A busway housing is bolted together from two steel channels and two covers, which leaves four long seams. This part keeps dust and splashed water from getting through one of them to the live bars.
- Seam: 1770 long. The channel's rounded corner, outside radius 6, meets the cover's flat face, so the groove narrows from the bar side to nothing over a depth of 6.
- Beyond the groove the steel faces are clamped by M8 bolts and hold by friction. Nothing soft may get between them.
- Nothing may stand out of the groove past the channel's face, where the bars are packed.
- After the cover is on, the channel is still pressed sideways by up to 0.45 before the bolts are tightened.
- Steel at up to 70 °C in service; IP54 once jointed. It carries no load, and no other part relies on it after a fire.
- 24,000 seams a year.

The channel still shifts after the cover is on, so a ready-made strip could be dragged out of place. A bead of fire-stop silicone is gunned into the groove instead. It is still wet when the cover goes on, follows the last 0.45 of movement, and then cures to both steel faces. At 70 °C it stays elastic.

The bead fills the groove beside the cover, 3 deep and 3 high against the corner's radius. Its inner side is level with the channel's face, so it takes no room from the bars.

At 3 deep the groove is still 6 − √(6² − 3²) = 0.8 high, and another 3 mm of it stays empty. Silicone that is squeezed outward has somewhere to go before it reaches the clamped faces, where it would spoil the friction.

The bead runs the full 1770 without a break. Its section is about 6 mm², so a seam takes 11 cm³.

The part in OpenSCAD (millimetres):

```openscad
// Seam seal. Bead of fire-stop silicone in the groove between a side plate's bend and a cover

$fn = 96;

HOUSING_LENGTH = 1770;
SIDE_SHEET = 3;  // of the side plates, whose webs bear a short circuit
SIDE_BEND_RADIUS = 3;
SEAM_SEAL_LEG = 3;

bend = SIDE_BEND_RADIUS + SIDE_SHEET;

module seal() {
    rotate([90, 0, 90])
        linear_extrude(height = HOUSING_LENGTH, center = true)
            difference() {
                translate([0, -SEAM_SEAL_LEG])
                    square(SEAM_SEAL_LEG);
                translate([bend, -bend])
                    circle(r = bend);
            }
}

seal();
```
